The soft bumper of a self-driving cart works a safety switch on its right flank. The switch needs a support from the chassis. Measure forward from the front wall's face, sideways from the cart's middle, and up from the floor.

- Wall: two M6 threads, 155 and 232 mm to the right, 58 mm up.
- Switch: M12 x 1 barrel, upright, 152 mm forward and 236 mm to the right. Its lock nut bears from below at 76 mm.
- It must be adjustable sideways by 3 mm each way, to centre its roller under the bumper's vane.
- The vane presses down with up to 30 N.
- The bumper's band runs about 280 mm to the right, and needs 25 mm of free travel inward.
- The front wheels sweep a 160 mm radius about an upright axis on the middle line, 196 mm forward.
- 500 a year; dust and splashes.

The switch stands 152 mm out from the wall, between a moving bumper and steered wheels. A single folded plate reaches it: 4 mm S235, cut by laser, bent once, tapped and powder coated.

The shelf is 106 mm wide at the wall and tapers to 30 mm at its tip. The taper is needed on the wheel side. A shelf of full width would have a corner 142 mm from the steering axis, inside the wheels' 160 mm sweep. On the other side the tip leaves the band 29 mm of travel.

At 30 N the shelf bends by roughly 0.4 mm at the switch.

- The M12 x 1 hole is tapped in the shelf, and the nut locks the barrel from below.
- The flange on the wall has two level slots, 12.6 x 6.6 mm. They give M6 screws the 3 mm of setting each way.

The model, in build123d:

```python
"""Right switch bracket, where it sits in the cart. X points forward, with the front wall's face at X = 404; Y points left from the cart's middle, and Z up from the floor."""

from math import acos, asin, atan2, degrees, hypot, sin, tan
from build123d import *

DOWN = (Align.CENTER, Align.CENTER, Align.MAX)
CLEAR = {3: 3.4, 4: 4.5, 5: 5.5, 6: 6.6, 8: 9, 10: 11, 12: 13.5}  # ISO 273, medium


def grid(xs, ys):
    return [(x, y) for x in xs for y in ys]


def both(value):
    return (-value, value)


def rounded_path(corners, closed):
    """Lines and arcs through corners (x, y) or (x, y, radius); a negative radius is a chamfer."""
    points, turns = [Vector(c[0], c[1]) for c in corners], []
    for k, (corner, p) in enumerate(zip(corners, points)):
        if len(corner) < 3 or not corner[2] or not closed and k in (0, len(points) - 1):
            turns.append((p, None, p))
            continue
        a, b = (points[k - 1] - p).normalized(), (points[(k + 1) % len(points)] - p).normalized()
        half, r = acos(a.dot(b)) / 2, corner[2]
        turns.append((p - a * r, None, p - b * r) if r < 0 else (p + a * (r / tan(half)), p + (a + b).normalized() * (r / sin(half) - r), p + b * (r / tan(half))))
    edges = []
    for k, (start, middle, end) in enumerate(turns):
        if middle is not None:
            edges.append(Edge.make_three_point_arc(start, middle, end))
        elif (end - start).length > 1e-5:
            edges.append(Edge.make_line(start, end))
        if (closed or k + 1 < len(turns)) and (turns[(k + 1) % len(turns)][0] - end).length > 1e-5:
            edges.append(Edge.make_line(end, turns[(k + 1) % len(turns)][0]))
    return Wire(edges)


def outline(corners, plane=Plane.XY):
    """A sketch with these corners, each (x, y) or (x, y, radius), that faces the way its plane does."""
    area = sum(a[0] * b[1] - a[1] * b[0] for a, b in zip(corners, [*corners[1:], corners[0]]))
    return plane * Face(rounded_path(corners if area > 0 else corners[::-1], True))


def panel(x0, x1, y0, y1, radius=0, plane=Plane.XY):
    return outline([(x0, y0, radius), (x1, y0, radius), (x1, y1, radius), (x0, y1, radius)], plane)


def oblong(length, width):
    return panel(*both(length / 2), *both(width / 2), min(length, width) / 2)


def folded(line, thick, radius, plane=Plane.XY):
    """The section of folded sheet. One face runs through the corners of line and the metal lies to its left; a corner may name its own inside radius."""
    points = [Vector(p[0], p[1]) for p in line]
    ways = [(b - a).normalized() for a, b in zip(points, points[1:])]
    near, far = [], []
    for k, p in enumerate(points):
        a, b = ways[max(k - 1, 0)], ways[min(k, len(ways) - 1)]
        q = p + Vector(-a.Y - b.Y, a.X + b.X) * (thick / (1 + a.dot(b)))
        turn, r = a.cross(b).Z, line[k][2] if len(line[k]) > 2 else radius
        near.append((p.X, p.Y, (r + thick * (turn > 0)) * (abs(turn) > 1e-6)))
        far.append((q.X, q.Y, (r + thick * (turn < 0)) * (abs(turn) > 1e-6)))
    return outline(near + far[::-1], plane)


def holes(d, points, plane=Plane.XY, depth=None):
    """Holes from a plane into what lies behind it, or right through the piece."""
    with Locations(*[plane.location * Pos(*p) for p in points]):
        Cylinder(d / 2, depth or 6000, align=DOWN if depth else Align.CENTER, mode=Mode.SUBTRACT)


def moved(place, *point):
    """Where a point of a frame lies in the product."""
    return list((place * Pos(*point)).position)


def window(sketch, depth=3000):
    """Cuts a sketch through all that lies within depth of its plane."""
    extrude(sketch, depth, both=True, mode=Mode.SUBTRACT)


FLOOR_Z = 40
NOSE_X = 404
SKIRT_THICK = 4
SWITCH_BRACKET_SCREWS = grid((155, 232), [58])
BUMPER_BAND = 1.2
BUMPER_FRONT = 1016
BUMPER_R = 262
BUMPER_Y = 294
BUMPER_ROOT = NOSE_X + SKIRT_THICK + BUMPER_BAND
BUMPER_SPREAD = asin(BUMPER_R / hypot(BUMPER_FRONT - BUMPER_R - BUMPER_ROOT, BUMPER_Y)) - atan2(BUMPER_Y, BUMPER_FRONT - BUMPER_R - BUMPER_ROOT)
BUMPER_APEX = BUMPER_ROOT - BUMPER_Y / tan(BUMPER_SPREAD)  # where its two straight sides would meet


def band_y(x):
    """The inner face of the band's straight side."""
    return (x - BUMPER_APEX) * tan(BUMPER_SPREAD)


SWITCH_X, SWITCH_INSET, SWITCH_SHELF, SWITCH_PLATE, SWITCH_SETTING = 560, 45, 80, 4, 6
FLANKS = [Pos(SWITCH_X, side * band_y(SWITCH_X)) * Rot(0, 0, side * degrees(BUMPER_SPREAD) + 180 * (side > 0)) for side in (-1, 1)]  # X along the band, Y inward
SWITCH_AT = tuple(moved(FLANKS[1], 0, SWITCH_INSET, 0)[:2])
side = -1

x, y = SWITCH_AT
shelf = [(NOSE_X - 1, 140), (NOSE_X + 30, 140), (x + 20, y - 16, 6), (x + 20, y + 14, 6), (NOSE_X + 30, 246), (NOSE_X - 1, 246)]
with BuildPart() as bracket:
    extrude(folded([(x + 21, SWITCH_SHELF), (NOSE_X, SWITCH_SHELF), (NOSE_X, FLOOR_Z + 6)], SWITCH_PLATE, SWITCH_PLATE, Plane.XZ), 300, both=True)
    extrude(outline([(p[0], side * p[1], *p[2:]) for p in shelf]), 200, mode=Mode.INTERSECT)
    holes(12, [(x, side * y)])
    for across_it, z in SWITCH_BRACKET_SCREWS:
        window(Plane.YZ * Pos(side * across_it, z) * oblong(CLEAR[6] + SWITCH_SETTING, CLEAR[6]))

result = bracket.part
```
